Inside a vacuum chamber, worn thermocouple sensors are swapped by hand. This part ends the negative lead of a type K feedthrough and takes the sensor wire. The datum is the lead's cut end.

- Lead: 1.3 mm wire, straight for its last 36 mm; the part lies along its side.
- Sensor wire: clamped by an M2 screw with a nut 4 mm across flats. Nut and screw must clear the lead's end.
- The part goes through a 1/2 NPT port together with three other leads, so keep it under 8 mm wide.
- It must add no thermocouple error and show its polarity.
- Vacuum, 450 °C bake; only hand forces.
- 6,000 a year.

Any other metal between sensor and lead could add a false voltage, so the tab is Alumel, like the leg it ends. It is blanked from 0.8 mm strip and tumbled to take off the burrs.

Beyond the lead's end is an eye, 5.5 mm long and 5 mm wide, with a 2.5 mm hole that passes the screw freely. The hole's centre is 2.75 mm from the datum. A 4 mm nut is 4.6 mm over its corners, so it turns 0.4 mm clear of the wire, or 0.2 mm with the screw hard over in its hole. The webs beside the hole are 1.25 mm, more than the strip's thickness, so the punch leaves them sound.

Behind the eye, a strap 3.2 mm wide runs 21.5 mm back along the wire for spot welding. A notch in each edge, 4 mm from the strap's end, marks the negative pole. Outer corners are rounded at 0.4 mm or more, so they do not snag in the port.

The part in build123d (millimetres):

```python
"""Negative tab."""

from build123d import *

STRIP = 0.8
MINUS_W = 3.2
TIP_FLAT = 0.5
CORNER_R = 0.4
NOTCH_AT = 4  # from the tip
NOTCH_L = 2.2
NOTCH_DEPTH = 0.6
NOTCH_R = 1
EYE_L = 5.5
EYE_W = 5
EYE_HOLE_D = 2.5
MINUS_TAB = dict(length=21.5, width=MINUS_W, notched=True, eye=True)


def contact_corners(length, width, notched=False, eye=False):
    """(x, y, radius) round a strip from its root along +X. Notches mark the negative pole; a tab has an eye behind its root."""
    edge = width / 2
    side = [(-EYE_L, EYE_W / 2, CORNER_R), (0, EYE_W / 2, CORNER_R)] if eye else []
    side.append((0, edge, CORNER_R))
    if notched:
        x = length - NOTCH_AT
        side += [(x - NOTCH_L / 2, edge, CORNER_R), (x, edge - NOTCH_DEPTH, NOTCH_R), (x + NOTCH_L / 2, edge, NOTCH_R)]
    side.append((length, edge, edge - TIP_FLAT / 2))
    return [(x, -y, r) for x, y, r in side] + side[::-1]


def make_contact(length, width, notched=False, eye=False):
    corners = contact_corners(length, width, notched, eye)
    with BuildPart() as contact:
        with BuildSketch():
            with BuildLine():
                FilletPolyline(*[(x, y) for x, y, _ in corners], radius=[r for *_, r in corners], close=True)
            make_face()
        extrude(amount=STRIP)
        if eye:
            with Locations((-EYE_L / 2, 0, STRIP)):
                Hole(EYE_HOLE_D / 2)
    return contact.part


result = make_contact(**MINUS_TAB)
```
